- Holds a robot's two charging contacts and two infrared receivers toward its docking station, and insulates the contacts from the steel panel behind.
- Datum: centre line u, height z above the floor, panel face at depth 0.
- Contacts: metal strips 64 × 11 × 3 with 3 mm corners, centred at z 124 and 142. They must stand about 1 mm proud and not turn. 29.2 V, 8 A.
- Each has M3 screws at u ±22, which have to stay tight for years; metal spacers, 5 outside and 8 long, are available.
- Receivers: threaded holders, 10 mm, at u ±16, z 88.
- The panel ends at z 115, but behind the contacts a notch 64 wide (u ±32) runs up to z 150, so that their screws and nuts stay clear of the steel. M4 screws come from inside it at (±50, 124) and (±50, 146).
- Room: z 60 to 157, u ±110, at most 15 deep.
- Splashed with disinfectant. 120 a year.

Insulation, splashes and small pockets point to a plastic block. At 120 a year I mill it from acetal plate in two set-ups, with no mould to pay for.

The plate is 120 × 85 × 10 mm. It hangs 45 mm below the panel's edge, because the receivers sit at 88 mm and need material round them. Its front edges have a 1 mm chamfer.

Each contact lies in a pocket 2 mm deep with 0.2 mm of play all round. That leaves it 1 mm proud and stops it turning. Between the pockets 6.6 mm of acetal remain. The pocket corners are 3.2 mm, so an ordinary small cutter reaches them.

Acetal creeps under a screw, and a loose contact heats up. The screw holes are therefore 5.1 mm, to take the spacers: 8 mm is exactly what is left under the pocket, so the screws clamp metal only. The panel's M4 screws thread straight into the plate.

The part in build123d (millimetres):

```python
"""Dock plate. The origin is the middle of its back, 112.5 above the floor: x runs along u, y is the height from there, and z the depth out from the panel's face."""

from build123d import *

BASE_L = 540
DOCK_W, DOCK_H, DOCK_T, DOCK_R, DOCK_CHAMFER, DOCK_Z = 120, 85, 10, 5, 1, 112.5
DOCK_SCREWS = [(x, z) for x in (-50, 50) for z in (124, 146)]
CONTACT_W = 64
CONTACT_H = 11
CONTACT_SUNK = 2
CONTACT_ZS = (124, 142)
CONTACT_SCREW_X = 22
CONTACT_POCKET = CONTACT_W + 0.4, CONTACT_H + 0.4, 3.2
SPACER_HOLE = 5.1
BEACON_HOLE = 10.2
BEACON_X = 16
BEACON_Z = 88


def pair(x, y):
    return [(-x, y), (x, y)]


def holes(places, diameter, plane=Plane.XY):
    """Round holes through all that lies along the plane's normal, as a body to subtract."""
    with BuildPart(mode=Mode.PRIVATE) as pins:
        with BuildSketch(plane):
            with Locations(*places):
                Circle(diameter / 2)
        extrude(amount=BASE_L, both=True)
    return pins.part


CONTACT_SCREWS = [p for z in CONTACT_ZS for p in pair(CONTACT_SCREW_X, z)]

with BuildPart() as plate:
    with BuildSketch():
        RectangleRounded(DOCK_W, DOCK_H, DOCK_R)
    extrude(amount=DOCK_T)
    chamfer(plate.edges().group_by(Axis.Z)[-1], DOCK_CHAMFER)
    with BuildSketch(Plane.XY.offset(DOCK_T)):
        with Locations(*[(0, z - DOCK_Z) for z in CONTACT_ZS]):
            RectangleRounded(*CONTACT_POCKET)
    extrude(amount=-CONTACT_SUNK, mode=Mode.SUBTRACT)
    for places, d in ((CONTACT_SCREWS, SPACER_HOLE), (DOCK_SCREWS, 4), (pair(BEACON_X, BEACON_Z), BEACON_HOLE)):
        add(holes([(x, z - DOCK_Z) for x, z in places], d), mode=Mode.SUBTRACT)

result = plate.part
```
